The rotor of a 40,000 rpm spindle motor has a brittle samarium-cobalt ring magnet, 24 mm outside, 16.1 mm inside, 40 mm long and 83 g, which would crack under its own centrifugal load unless something holds it in compression. From the magnet's front end, the magnet runs from 0 to 40 mm, and a steel balance ring of 24 mm diameter and 4 mm length adjoins each end; part of each ring's rim must stay bare, as it is drilled for balancing. The stator's bore is 26.6 mm, its field has to reach the magnet, the surroundings are dry air, and 200 rotors are built a year.

At 40,000 rpm (4,189 rad/s) the magnet presses outward with 0.083 × 0.010 × 4,189² / (2π × 0.012 × 0.040) ≈ 5 MPa. The sleeve has to press inward harder than that.

It is bored to 23.94 mm, 0.06 mm under the magnet. Stretched over it, the sleeve carries about 114,000 × 0.06 / 24 = 285 MPa, roughly a third of the alloy's yield, and its 1.03 mm wall presses with about 285 × 1.03 / 12 = 24 MPa. That takes the magnet as rigid: it gives by nearly 0.01 mm, which leaves about 20 MPa, and at full speed the sleeve's own mass takes off another 4,430 × 0.00103 × 0.0125 × 4,189² ≈ 1 MPa. The remaining 19 MPa are still well over the 5 needed. The 26 mm outside leaves almost 0.3 mm to the stator.

The alloy is titanium grade 5 (Ti-6Al-4V); pure grade 2 would yield at about this stress. It is strong and light, isn't magnetic, and conducts poorly, so it neither short-circuits the poles nor heats much in the changing field.

At 43 mm long, the sleeve laps each balance ring by 1.5 mm. This covers the magnet's edges and leaves 2.5 mm of each ring bare. So thin a tube would spring in the chuck, so it is bored while the wall is still thick, then turned, parted off, and honed for the shrink fit.

The part in CadQuery (millimetres):

```python
"""Rotor sleeve. Shrunk over the magnet, which it keeps in compression at full speed.

z = 0 is the sleeve's front end; the magnet's front end lies at z = 1.5.
"""

import cadquery as cq

motor_l = 40
rotor_d = 26
magnet_d = 24
sleeve_lap = 1.5

result = (
    cq.Workplane("XY")
    .circle(rotor_d / 2)
    .circle((magnet_d - 0.06) / 2)
    .extrude(motor_l + 2 * sleeve_lap)
)
```
